- Sits on a hand-turned spindle and selects one of four air valves, or none. The hand turns a 60 mm round clevis on the spindle's end, or the reach rod pinned to it.
- Datum: the spindle's axis, with angles from the top at neutral.
- Valve plungers point at the axis at +40°, +85°, -40° and -85°. Their domed ends are 10 mm across and rest 35 mm from the axis; each needs a 3.5 mm stroke.
- The spindle is turned to those same angles to press each valve. At neutral all four must be free, and never two pressed at a setting.
- A sprung 6 mm ball, 60 N, bears on one face straight below the axis, at 26 mm radius. It must hold all five settings.
- Spindle: 15.8 mm round, with two flats 12.8 mm apart, which face up and down at neutral. An M12 nut clamps the cam against a spacer, 24 mm across.
- Outdoor use, gloved hands, damp air. 40 a year.

Domed plungers and a ball make point contacts, so I want a hard surface: 42CrMo4, milled from flat bar and then hardened. It rusts in damp air, so it is blackened and oiled. A thickness of 10 mm matches the plungers.

The outline is a 35 mm radius disc with one nose of 14 mm radius that reaches 38.5 mm, which gives the 3.5 mm stroke. Tangent flanks join the two. They begin 31° either side of the nose, since cos 31° = (35 - 14) / 24.5. The nearest idle valve is always at least 40° away, so only one is ever pressed at a setting.

Five 90° dimples, 5 mm across, lie at 26 mm radius, spaced like the settings. The ball seats on their flanks below the face, and 60 N on a 45° slope holds with about 60 x 0.026 = 1.6 N m. A gloved hand overcomes that easily: at the rim of the 60 mm clevis it takes 1.6 / 0.03 = 53 N.

The hole is 16 mm with flats 13 mm apart, which leaves 0.2 mm to slide it on.

The part in build123d (millimetres):

```python
"""Cam."""

import math
from build123d import *

SPINDLE_D = 20
SPINDLE_NECK = 16
SPINDLE_FLATS = 13
CAM_T = 10
CAM_R = 35
CAM_LIFT = 3.5
CAM_NOSE = 14
PILOT_ANGLES = (40, 85, -40, -85)
DETENT_R = 26
DIMPLE_D = 5


def sin(a):
    return math.sin(math.radians(a))


def cos(a):
    return math.cos(math.radians(a))


def polar(r, a):
    """(x, y) at radius r, a degrees from the top, which is +y."""
    return r * sin(a), r * cos(a)


def wrapped(circles):
    """The outline drawn taut round (x, y, radius), listed anticlockwise; radius 0 is a corner."""
    normals = [math.degrees(math.atan2(b[1] - a[1], b[0] - a[0]) - math.acos((a[2] - b[2]) / math.dist(a[:2], b[:2])))
               for a, b in zip(circles, circles[1:] + circles[:1])]
    with BuildSketch() as sketch:
        with BuildLine():
            for k, (a, b) in enumerate(zip(circles, circles[1:] + circles[:1])):
                if a[2]:
                    CenterArc(a[:2], a[2], normals[k - 1], (normals[k] - normals[k - 1]) % 360)
                Line(*[(c[0] + c[2] * cos(normals[k]), c[1] + c[2] * sin(normals[k])) for c in (a, b)])
        make_face()
    return sketch.sketch


DOWN = (Align.CENTER, Align.CENTER, Align.MAX)


def countersunk(d, mouth):
    Cone(d / 2, mouth / 2, (mouth - d) / 2, align=DOWN, mode=Mode.SUBTRACT)


def facing(origin, z_dir, x_dir=None):
    return Location(Plane(origin, x_dir=x_dir, z_dir=z_dir))


def flatted_hole():
    with BuildSketch() as hole:
        Circle(SPINDLE_NECK / 2)
        Rectangle(SPINDLE_D, SPINDLE_FLATS, mode=Mode.INTERSECT)
    return hole.sketch


DIMPLES = [polar(DETENT_R, 180 - a) for a in (0, *PILOT_ANGLES)]

with BuildPart() as cam:
    with BuildSketch():
        add(wrapped([(0, 0, CAM_R), (0, CAM_R + CAM_LIFT - CAM_NOSE, CAM_NOSE)]))
        add(flatted_hole(), mode=Mode.SUBTRACT)
    extrude(amount=CAM_T)
    with Locations(*[facing((*at, 0), (0, 0, -1)) for at in DIMPLES]):
        countersunk(0, DIMPLE_D)

result = cam.part
```
